Three small servo motors in each robot drive toothed belts. Each needs a mount that lets a fitter set the belt's tension and then lock it. At 300 robots that makes 900 mounts a year.

From the motor's axis: the motor has a 40 mm square flange, a Ø30 pilot 3 mm high, and clearance holes for M4 on a Ø46 circle. The structure offers two tapped M4 holes, 33 mm to either side of the axis, on a line square to the belt's pull. Between them is a window up to 58 mm high that the motor passes through. In the tightest place the mount lies in a pocket 81 mm high with corners of radius 7, whose end wall is 24 mm from the axis. The motor must shift 2 mm each way along the belt. At peak the belt pulls with about 50 N, besides its pretension.

One flat part can serve all three motors if it fits the tightest pocket. It is laser-cut from 4 mm S235, tapped, tumbled and zinc plated.

The plate is 43 × 78 mm. Moved 2 mm toward the pocket's end wall, it still has 24 - 21.5 - 2 = 0.5 mm left. Two slots, 8 mm long and 4.5 wide, let the M4 screws travel 2 mm each way and then clamp the plate. It laps the window by 10 mm above and below.

A Ø30.3 hole centres the motor, and 4 mm of thickness keeps the 3 mm pilot from standing through. Two M4 threads at opposite corners hold the motor. Tapping the plate itself avoids loose nuts.

The part in FreeCAD (millimetres):

```python
"""Motor plate."""

import math

import FreeCAD as App
import Part
from FreeCAD import Vector

CLEAR = {3: 3.4, 4: 4.5, 5: 5.5, 6: 6.6, 8: 9, 10: 11, 12: 13.5}


class Servo:
    """An AC servo motor with brake and encoder."""

    def __init__(self, pilot, pcd, screw):
        self.pilot = pilot
        self.pcd = pcd
        self.screw = screw


SERVO_40 = Servo(pilot=30, pcd=46, screw=4)
PLATE_T, PLATE_SCREW = 4, 33  # the small motors' sliding plates


def slot(length, width, y):
    """A slot along x, centred on x = 0, through the plate."""
    r = width / 2
    c = length / 2 - r
    edges = [
        Part.LineSegment(Vector(-c, y - r, 0), Vector(c, y - r, 0)).toShape(),
        Part.Arc(Vector(c, y - r, 0), Vector(c + r, y, 0), Vector(c, y + r, 0)).toShape(),
        Part.LineSegment(Vector(c, y + r, 0), Vector(-c, y + r, 0)).toShape(),
        Part.Arc(Vector(-c, y + r, 0), Vector(-c - r, y, 0), Vector(-c, y - r, 0)).toShape(),
    ]
    return Part.Face(Part.Wire(edges)).extrude(Vector(0, 0, PLATE_T))


width, height = 43, 2 * PLATE_SCREW + 12
part = Part.makeBox(width, height, PLATE_T, Vector(-width / 2, -height / 2, 0))
part = part.makeFillet(6, [e for e in part.Edges if e.BoundBox.ZLength > PLATE_T / 2])

# its slots set the belt's tension
cuts = [slot(8, CLEAR[4], y) for y in (PLATE_SCREW, -PLATE_SCREW)]
cuts.append(Part.makeCylinder(SERVO_40.pilot / 2 + 0.15, PLATE_T))
for angle in (45, 225):
    a = math.radians(angle)
    centre = Vector(SERVO_40.pcd / 2 * math.cos(a), SERVO_40.pcd / 2 * math.sin(a), 0)
    cuts.append(Part.makeCylinder(SERVO_40.screw / 2, PLATE_T, centre))

result = part.cut(cuts)
Part.show(result)
```
